Two of these parts together hold a robot's forearm tube to its elbow, and a technician must be able to fit and remove them from the side with hand tools. Measured from the plane where the two flanges meet, each flange has a lip of 35.5 mm radius for 2.2 mm, then a flank at 30° to that plane down to a neck of 32.5 mm radius, and a shoulder at 5.5 mm. A rubber cover sits on the outside of the finished joint, on a diameter of 93.6 mm. The faces must stay shut under a bending moment of 150 N m; teeth on the flanges take the torsion. The arm works indoors, and 6,000 parts are needed a year.

To keep the faces shut, 150 N m at the flanks' 34 mm radius asks for about 2 × 150 / 0.034 = 9 kN of axial force. A V groove with the lips' own 30° flanks gets it from two M5 screws. At 4 kN each they give 2π × 4 / (2 tan 38.5°) = 16 kN with friction of 0.15. The groove stays 0.5 mm clear of lip and neck, so only the flanks bear.

Each half has a counterbored hole at one end and an M5 thread at the other, so one part serves both sides. The halves stop 1 mm apart, which leaves the screws room to pull. At 10.6 mm wide the part clears the shoulders by 0.2 mm a side.

I forge it in 7075-T6, because a half ring cut from plate would waste most of the metal. The halves are then turned in pairs, so that the groove runs true, and drilled, milled and anodised.

CAD program (FreeCAD, mm):

```python
"""Forearm clamp half."""

import math
import FreeCAD as App
import Part
from FreeCAD import Vector


def tan(angle):
    return math.tan(math.radians(angle))


PITCH = {2.5: 0.45, 3: 0.5, 4: 0.7, 5: 0.8, 6: 1.0, 8: 1.25}
CLEARANCE = {2.5: 2.9, 3: 3.4, 4: 4.5, 5: 5.5, 6: 6.6}
FLAT_RING = 1.2
FLANK = 30
LIP_LAND = 2.2
CLAMP_WIDTH = 10.6
CLAMP_GAP = 1
CLAMP_HEAD_SEAT = 8
CLAMP_BORE = 9
CLAMP_MOUTH = 5
CLAMP_THREAD = 10


def seam_sizes(r):
    return {"r": r, "clamp": r - FLAT_RING, "screw": r - 7.3, "lip": r - 12.5, "neck": r - 15.5}


FOREARM_SEAM = seam_sizes(48)


def turned(points):
    """Revolves (radius, height) points about the z axis."""
    corners = [Vector(r, 0, z) for r, z in points]
    section = Part.Face(Part.makePolygon(corners + corners[:1]))
    return section.revolve(Vector(0, 0, 0), Vector(0, 0, 1), 360)


def drilled(shape, mouth, d, depth):
    """A hole that runs in from its mouth, along +y."""
    return shape.cut(Part.makeCylinder(d / 2, depth, mouth, Vector(0, 1, 0)))


def tap_drill(d, depth):
    return d - PITCH[d], depth + 2 * PITCH[d]


def tapped(shape, mouth, d, depth):
    shape = drilled(shape, mouth, d, depth)
    return drilled(shape, mouth, *tap_drill(d, depth))


def clamp_section(seam):
    inner, floor = seam["neck"] + 0.5, seam["lip"] + 0.5
    mouth, root = (LIP_LAND + (seam["lip"] - r) * tan(FLANK) for r in (inner, floor))
    half = [(floor, root), (inner, mouth), (inner, CLAMP_WIDTH / 2), (seam["clamp"], CLAMP_WIDTH / 2)]
    return half + [(r, -z) for r, z in reversed(half)]


seam = FOREARM_SEAM
r, screw = seam["r"], seam["screw"]

clamp = turned(clamp_section(seam))
clamp = clamp.common(Part.makeBox(2 * r, r, 2 * CLAMP_WIDTH, Vector(-r, CLAMP_GAP / 2, -CLAMP_WIDTH)))
clamp = drilled(clamp, Vector(screw, 0, 0), CLEARANCE[5], r)
clamp = drilled(clamp, Vector(screw, CLAMP_HEAD_SEAT, 0), CLAMP_BORE, r)

# takes off the counterbore's feather edge
half_mouth = CLAMP_MOUTH / 2
start = CLAMP_HEAD_SEAT + half_mouth + 0.5
low, high = Vector(screw, start, -half_mouth), Vector(screw, start, half_mouth)
end = Part.Arc(high, Vector(screw, start - half_mouth, 0), low).toShape()
sides = Part.makePolygon([low, Vector(screw, r, -half_mouth), Vector(screw, r, half_mouth), high])
slot = Part.Face(Part.Wire([end] + sides.Edges))
clamp = clamp.cut(slot.extrude(Vector(CLAMP_BORE, 0, 0)))

clamp = tapped(clamp, Vector(-screw, CLAMP_GAP / 2, 0), 5, CLAMP_THREAD)

result = clamp.removeSplitter()
Part.show(result)
```
